One robot arm in a coffee kiosk pours milk from a pitcher, and this part holds the pitcher on the arm's ISO 9409-1-50-4-M6 flange. From the centre of the flange face, the pitcher's axis crosses the flange's axis at right angles 62 mm out. Its strap handle, 18 mm wide and 2 thick, has its inner side 72 mm to one side, with a 4.1 mm hole level with the crossing, and a clamp outside the strap has two M4 thumb screws 28 mm apart, one on each side of it. Full, the pitcher weighs 1.2 kg, and the arm's acceleration may double that; milk and rinse water run over everything, staff take the pitcher off daily without tools, and 100 a year are needed.

Milk and daily washing call for stainless steel, and 100 a year for a laser-cut blank with one fold. It is 4 mm 304: a 66 mm disc for the flange, with four 6.6 holes and a press fit for the 6 mm dowel, and a tongue 24 wide that turns up through the handle, its outer face at 72.

Held upright, the pitcher pulls with 24 N at about 70 from the tongue and twists it with 1.7 N m. At a hole two strips of 10 x 4 are left, so the shear stress is about 1,700 / (2 × 0.26 × 10 × 4²) = 20 MPa.

A pressed-in 4 mm pin at 62 enters the handle's hole, so the pitcher always goes back to the same height. The M4 threads at 14 on either side of it pass clear of the 18 mm strap, and 4 mm of steel gives them over five turns. Tumbling takes the sharp edges off for the hands that wash it.

CAD program (build123d, mm):

```python
"""Pitcher bracket. Its tongue passes through the pitcher's handle, and has a pin that sets the pitcher's height."""

import math
from types import SimpleNamespace
from build123d import *

TOOL_T = 4
TOOL_PCD = 50
PITCHER_AT = (0, 0, 62)
HANDLE_REACH = 72
CLAMP_SPAN = 28
HANDLE_PIN = 4, 8
GRIP_X = PITCHER_AT[0] + HANDLE_REACH  # the inside of the pitcher's handle
DOWEL_GRIP = 0.02
SMALL = SimpleNamespace(name="Small", d=68, neck=64, reach=53, rim=76, top=110, edge=4, dish=36, waist=50, flare=18, tube_bore=44, socket=56, cored=53, room=61, seal=60, land=45,
                        pocket=40, gear=58, race=42, flex=44, bolts=52, posts=52, hub=31, hub_screw=3, screws=8, stator=46, rotor=26, brake=40, brake_pcd=33, leads=20,
                        board=60, notch=16, watts=70, rated=8, peak=28)
CUT = Mode.SUBTRACT
X = Vector(1, 0, 0)
Z = Vector(0, 0, 1)
SIDES = (-1, 1)


def polar(radius, angle):
    return radius * math.cos(math.radians(angle)), radius * math.sin(math.radians(angle))


def facing(point, way):
    """A place on a face, with z out of the material."""
    return Plane(point, z_dir=way).location


def bolt_circle(pcd, count, start, z, way=Z):
    return [facing((*polar(pcd / 2, start + 360 * k / count), z), way) for k in range(count)]


HANDLE_SEAT = facing((GRIP_X, 0, PITCHER_AT[2]), X)


def disc(d, z0, z1, bore=0, at=((0, 0),), plane=Plane.XY, mode=Mode.ADD):
    """Circles or rings, extruded from z0 to z1."""
    with BuildSketch(plane.offset(z0)) as outline:
        with Locations(*at):
            Circle(d / 2)
            if bore:
                Circle(bore / 2, mode=CUT)
    extrude(outline.sketch, z1 - z0, dir=plane.z_dir, mode=mode)


def outline_of(points, plane):
    with BuildSketch(plane) as outline:
        with BuildLine():
            Polyline(*points, close=True)
        make_face()
    return outline.sketch


def turned(*steps, mode=Mode.ADD):
    """A half section of (diameter, z), or (diameter, z, chamfer), revolved about z."""
    corners, points = [Vector(s[0] / 2, s[1]) for s in steps], []
    for k, (corner, step) in enumerate(zip(corners, steps)):
        beside = corners[k - 1], corners[(k + 1) % len(corners)]
        points += [corner + (b - corner).normalized() * step[2] for b in beside] if len(step) > 2 else [corner]
    revolve(outline_of(points, Plane.XZ), Axis.Z, mode=mode)


def holes(places, d, depth, blind=False, sink=0):
    """Drilled holes; a blind one ends in the drill's point."""
    mouth = [(sink + 0.4, 0.2), (d, (d - sink) / 2)] if sink else [(d, 0)]
    with BuildPart() as tool:
        turned((0, mouth[0][1]), *mouth, (d, -depth), (0, -depth - 0.3 * d * blind))
    with Locations(*places):
        add(tool.part, mode=CUT)


def strip(points, t, z0, z1, r=None, plane=Plane.XY):
    """Bent sheet along a centre line, with inside radius r."""
    line, r = [Vector(p) for p in points], r or t
    ways = [(b - a).normalized() for a, b in zip(line, line[1:])]
    with BuildSketch(plane.offset(z0)) as section:
        with BuildLine():
            for side in SIDES:
                at = line[0] + Z.cross(ways[0]) * (side * t / 2)
                for corner, before, after in zip(line[1:], ways, ways[1:]):
                    turn, hand = math.radians(before.get_angle(after)), math.copysign(1, before.cross(after).Z)
                    centre = corner + (after - before).normalized() * ((r + t / 2) / math.cos(turn / 2))
                    arc = [centre - Z.cross(w).normalized() * (hand * (r + t / 2) - side * t / 2) for w in (before, before + after, after)]
                    Line(at, arc[0])
                    ThreePointArc(*arc)
                    at = arc[2]
                Line(at, line[-1] + Z.cross(ways[-1]) * (side * t / 2))
            for end in (0, -1):
                Line(*[line[end] + Z.cross(ways[end]) * (side * t / 2) for side in SIDES])
        make_face()
    extrude(section.sketch, z1 - z0, dir=plane.z_dir)


def tool_plate():
    """Mates with ISO 9409-1-50-4-M6."""
    disc(SMALL.neck + 2, 0, TOOL_T)
    holes(bolt_circle(TOOL_PCD, 4, 45, TOOL_T), 6.6, TOOL_T)
    holes(bolt_circle(TOOL_PCD, 1, 90, TOOL_T), 6 - DOWEL_GRIP, TOOL_T)


with BuildPart() as part:
    strip([(0, TOOL_T / 2), (GRIP_X - TOOL_T / 2, TOOL_T / 2), (GRIP_X - TOOL_T / 2, PITCHER_AT[2] + 21)], TOOL_T, -12, 12, plane=Plane.XZ)
    tool_plate()
    holes([facing((GRIP_X, 0, PITCHER_AT[2] + s * CLAMP_SPAN / 2), X) for s in SIDES], 4, TOOL_T)
    holes([HANDLE_SEAT], HANDLE_PIN[0] - DOWEL_GRIP, TOOL_T)

result = part.part
```
